- Job: hold a 3 g camera up in its seats inside a small drone's cover, without rattle, through crashes.
- Datum: midway between two boss faces that look down; y runs rearward, z up.
- Bosses at x ±6.45, y 0, z 0, each 2.6 across, for 1.2 mm screws driven from below, heads 2.3 across.
- Camera body: underside 9 wide, sloping from (y 0.3, z 2.6) down to (y 3.7, z 1.7).
- Sensor board behind the body: 0.8 thick, leaning with it at 15°; its lower rear edge is at (y 4.1, z 0.25). The camera must not slide rearward.
- Heights of the mating parts scatter by up to 0.2 mm.
- Room: 1.8 mm below the boss faces, and back to y 7.
- Indoor use; 20,000 a year.

Scatter of 0.2 mm rules out a rigid stop: it would rattle or strain the camera. I make a springy bridge instead, moulded in polypropylene.

The bridge is 1.2 mm thick and spans 12.9 mm between its screws. Its arms are 2.9 mm wide, which leaves 0.75 mm beside each 1.4 mm hole. In the middle a saddle, 6 mm wide, rises to the sloping underside of the camera. It is 0.3 mm too high, so it still presses when the scatter takes 0.2 mm away. The push is an estimated 7.5 N, still to be tested, about 250 times the camera's weight of 0.03 N.

Behind the saddle a hook stands 0.1 mm clear of the sensor board's rear face and overlaps its lower edge by 1.2 mm. It stops the camera from sliding back when the nose is hit.

Saddle and hook both rise from one flat underside, so the whole shape lies in one mould half and needs no slides. The screw heads bear on that flat face.

CAD program (build123d, mm):

```python
"""Camera retainer. The brief's datum, midway between the boss faces, lies at (0, -13.6, 16.9) here; y runs rearward and z up, as in the brief."""

import math
from build123d import *

EYE_HOLE_D = 1.4
LENS_TILT = 15
LENS = Plane((0, -19.0, 25.7), x_dir=(1, 0, 0), z_dir=(0, -math.cos(math.radians(LENS_TILT)), math.sin(math.radians(LENS_TILT))))
LUG_PLAY = 0.2
RETAINER_X, RETAINER_Y, RETAINER_Z, RETAINER_T, RETAINER_W = 6.45, -13.6, 16.9, 1.2, 2.9
SADDLE_W, SADDLE_DEPTH, SADDLE_BITE, HOOK_H, RIB_T = 6.0, 9.4, 0.3, 1.2, 1.0
RETAINER_HOLES = [(RETAINER_X, RETAINER_Y), (-RETAINER_X, RETAINER_Y)]
CAMERA_BOARD_T = 0.8
SENSOR_DEPTH = 10.6
SENSOR_BOTTOM = -5.8
HOLDER_W = 9.0


def on_camera(up, depth):
    """The y and z of a point that far above the lens's axis and behind its face."""
    return tuple(LENS.from_local_coords((0, up, -depth)))[1:]


back = SENSOR_DEPTH + CAMERA_BOARD_T + LUG_PLAY / 2
saddle = [on_camera(SADDLE_BITE - HOLDER_W / 2, SADDLE_DEPTH + way * RIB_T / 2) for way in (1, -1)]
foot, crest = on_camera(SENSOR_BOTTOM - 0.3, back), on_camera(SENSOR_BOTTOM + HOOK_H, back)
tail, under = crest[0] + RIB_T, RETAINER_Z - RETAINER_T
with BuildPart() as retainer:
    with BuildSketch(Plane.XY.offset(RETAINER_Z)):
        SlotCenterPoint((0, RETAINER_Y), RETAINER_HOLES[0], RETAINER_W)
        with Locations((0, RETAINER_Y)):
            Rectangle(SADDLE_W, tail - RETAINER_Y, align=(Align.CENTER, Align.MIN))
        fillet([corner for corner in vertices() if abs(corner.X) < RETAINER_X - 1 and corner.Y < tail - 1], 1.0)
        with Locations(*RETAINER_HOLES):
            Circle(EYE_HOLE_D / 2, mode=Mode.SUBTRACT)
    extrude(amount=-RETAINER_T)
    with BuildSketch(Plane.YZ):
        Polygon((saddle[1][0] - 0.05, under), (saddle[0][0] + 0.05, under), *saddle, align=None)
        Polygon((foot[0], under), (tail, under), (tail - 0.05, crest[1]), crest, foot, align=None)
    extrude(amount=SADDLE_W / 2, both=True)

result = retainer.part
```
